Job: close the left end of a robot's tilting head, and be one of its two hinge points. The kit's builder fits this piece last and takes it off to reach the linkage.

All positions are from the pan axis at the turntable's top face, x to the rear, z up, head level. The hinge is a 2 mm screw at x = 22.5, z = -2.5, driven into the turntable's edge, 0.3 mm inboard of this piece. The head tilts up 40° about it. A fixed roof lies under the piece, at z = -8.

The head's front wall ends against the inner face at x = -27 to -22, with a 2.0 mm hole at x = -24.5, z = 12.5. The lid lies on top at z = 25, and its 2.5 mm screws come down at x = ±15, 7 mm deep.

The tilt drive can load the hinge with 22 N, mostly fore and aft; weight adds little. We make 200 a year.

The lid's screws enter this piece's top edge, which asks for 5 mm of thickness: a 2.0 pilot then has 1.5 mm on either side. It is routed from PVC sheet, with the two pilots drilled 8 deep in the edge.

The hinge hole is a plain 2.2 for the 2 mm screw, which stays slightly loose and acts as the bearing. Under 22 N the pressure is 22 / (2 x 5) = 2.2 MPa, low enough for PVC to run on steel dry.

The plate reaches down to z = -5 to surround the hinge. That brings its lower rear corner close to the roof when the head is up. Sharp, the corner would pass at 0.7 mm; rounded to 2 mm it passes at 1.0.

One countersunk screw into the front wall and two from the lid hold the piece, so three screws and the hinge screw free it. The front and rear edges bow out by 3.5 mm.

The model, in FreeCAD:

```python
"""Left side, drawn flat: x to the rear and y up (the brief's z), both from the brief's datum. The inner face is at z = 0, the outer at z = 5."""

import FreeCAD as App
import Part
from FreeCAD import Vector

SHEET = 5  # yellow PVC
SCREW_CLEAR, SCREW_SINK = 2.7, 5.0  # countersunk plate screw 2.5
PILOT, PILOT_DEPTH = 2.0, 8  # screws of 2.5
SMALL_CLEAR = 2.2
PIVOT_X = 22.5
PIVOT_Z = -SHEET / 2
HEEL_R = 2  # the sides' rear corner clears the roof at full tilt
HEAD_HIGH, HEAD_END, HEAD_BOW = 25, 27, 3.5
LID_SCREWS = (-15, 15)
SIDE_SINK = (SHEET / 2 - HEAD_END, HEAD_HIGH / 2)
SIDE_EDGE = [(x, HEAD_HIGH, (0, -1, 0), PILOT, PILOT_DEPTH) for x in LID_SCREWS]


def holes(points, d):
    return [Part.makeCylinder(d / 2, SHEET + 2, Vector(x, y, -1)) for x, y in points]


def countersinks(points, d=SCREW_CLEAR, sink=SCREW_SINK):
    # at 90 degrees the cone is as deep as its radius
    cones = [Part.makeCone(0, sink / 2, sink / 2, Vector(x, y, SHEET - sink / 2)) for x, y in points]
    return holes(points, d) + cones


def edge_pilots(pilots):
    return [Part.makeCylinder(d / 2, depth, Vector(x, y, SHEET / 2), Vector(*way)) for x, y, way, d, depth in pilots]


def make_left_side():
    front_low, rear_low = Vector(-HEAD_END, -SHEET, 0), Vector(HEAD_END, -SHEET, 0)
    front_high, rear_high = Vector(-HEAD_END, HEAD_HIGH, 0), Vector(HEAD_END, HEAD_HIGH, 0)
    bow, middle = HEAD_END + HEAD_BOW, (HEAD_HIGH - SHEET) / 2
    outline = Part.Wire([
        Part.LineSegment(front_low, rear_low).toShape(),
        Part.Arc(rear_low, Vector(bow, middle, 0), rear_high).toShape(),
        Part.LineSegment(rear_high, front_high).toShape(),
        Part.Arc(front_high, Vector(-bow, middle, 0), front_low).toShape(),
    ])
    side = Part.Face(outline).extrude(Vector(0, 0, SHEET))

    heel = rear_low + Vector(0, 0, SHEET / 2)
    side = side.makeFillet(HEEL_R, [e for e in side.Edges if e.CenterOfMass.distanceToPoint(heel) < 0.01])

    tools = countersinks([SIDE_SINK])
    tools += holes([(PIVOT_X, PIVOT_Z)], SMALL_CLEAR)
    tools += edge_pilots(SIDE_EDGE)
    for tool in tools:
        side = side.cut(tool)
    return side


result = make_left_side()
Part.show(result)
```
